Inside a welding robot's wrist, a short shaft takes the drive from a belt pulley to a bevel gear. You are designing that shaft.

All places are along its axis from the point where it meets the other bevel gear's axis. The other gear's shaft, 8 mm thick, ends 9 mm from that point. Our gear has an 8 mm bore and ends at 21 mm, with a 0.5 mm shim behind it. Two 698 bearings (8 × 19 × 6 mm) sit at 21.5 to 27.5 and 49 to 55 mm, flush with the ends of their housing; their inner rings are 11.8 mm outside. The pulley, 8 mm bore and 12.7 mm long, must start at 57 mm. Gear and pulley take 3 × 3 × 8 mm keys, centred at 16 and 63.35 mm.

Peak torque is 1.3 N m, reversing, at up to 5,000 rpm. The belt pulls with about 200 N. 600 a year.

Every bore on it is 8 mm, so the shaft is 8 mm nearly throughout, turned from C45 bar. It runs from 9 to 69 mm: it keeps clear of the other shaft, and ends just inside the pulley.

The one step is a collar, 11 mm in diameter, from 55 to 57 mm. It rests on the outer bearing's inner ring without touching the outer one, and sets the pulley 2 mm off the housing. With all other diameters equal, bearing, shim and gear slide on from the far end.

The pulley hangs 11.35 mm outside the middle of its bearing. 200 N there bends the shaft with 2.3 N m, or 45 MPa in an 8 mm round. Torque at the keyseats, taken on the 6.2 mm that is left, adds about 28 MPa. C45 takes both without hardening.

The two keyseats are milled 1.8 mm deep on the same side, in one setting. Blackening keeps rust off.

CAD program (FreeCAD, mm):

```python
"""Cross shaft."""

import FreeCAD as App
import Part
from FreeCAD import Vector

PULLEY_L = 12.7
PULLEY_GAP = 7
MITRE_L = 21
MITRE_SHIM = (8, 11, 0.5)  # a pack behind each mitre, peeled to give 0.05 to 0.1 of backlash
MITRE_SEAT = MITRE_L + MITRE_SHIM[2]
SHAFT_R = 4
SHAFT_KEY = (3, 8)
KEY_R = (2.2, 5.2)
WRIST_MOTOR_Y = 50
TRUNNION_Y = (MITRE_SEAT, 55)

MITRE_SCREW = 16
PULLEY_Y = WRIST_MOTOR_Y + PULLEY_GAP
CROSS_ENDS = (9, PULLEY_Y + 12)
COLLAR_R = 5.5
CROSS_KEYS = [MITRE_SCREW, PULLEY_Y + PULLEY_L / 2]


def key_outline(middle, length=SHAFT_KEY[1]):
    r = SHAFT_KEY[0] / 2
    x = KEY_R[0]
    low, high = middle - length / 2 + r, middle + length / 2 - r
    return Part.Face(Part.Wire([
        Part.Arc(Vector(x, -r, low), Vector(x, 0, low - r), Vector(x, r, low)).toShape(),
        Part.LineSegment(Vector(x, r, low), Vector(x, r, high)).toShape(),
        Part.Arc(Vector(x, r, high), Vector(x, 0, high + r), Vector(x, -r, high)).toShape(),
        Part.LineSegment(Vector(x, -r, high), Vector(x, -r, low)).toShape(),
    ]))


def keyseats(*places):
    return [key_outline(z).extrude(Vector(SHAFT_R + 1 - KEY_R[0], 0, 0)) for z in places]


shaft = Part.makeCylinder(SHAFT_R, CROSS_ENDS[1] - CROSS_ENDS[0], Vector(0, 0, CROSS_ENDS[0]))
collar = Part.makeCylinder(COLLAR_R, PULLEY_Y - TRUNNION_Y[1], Vector(0, 0, TRUNNION_Y[1]))
shaft = shaft.fuse(collar).removeSplitter()

# the square outside corners: both shaft ends and both rims of the collar
corners = [
    e for e in shaft.Edges
    if isinstance(e.Curve, Part.Circle)
    and (e.Curve.Radius > SHAFT_R + 0.1 or any(abs(e.CenterOfMass.z - z) < 1e-3 for z in CROSS_ENDS))
]
shaft = shaft.makeChamfer(0.3, corners)

for key in keyseats(*CROSS_KEYS):
    shaft = shaft.cut(key)

result = shaft
Part.show(result)
```
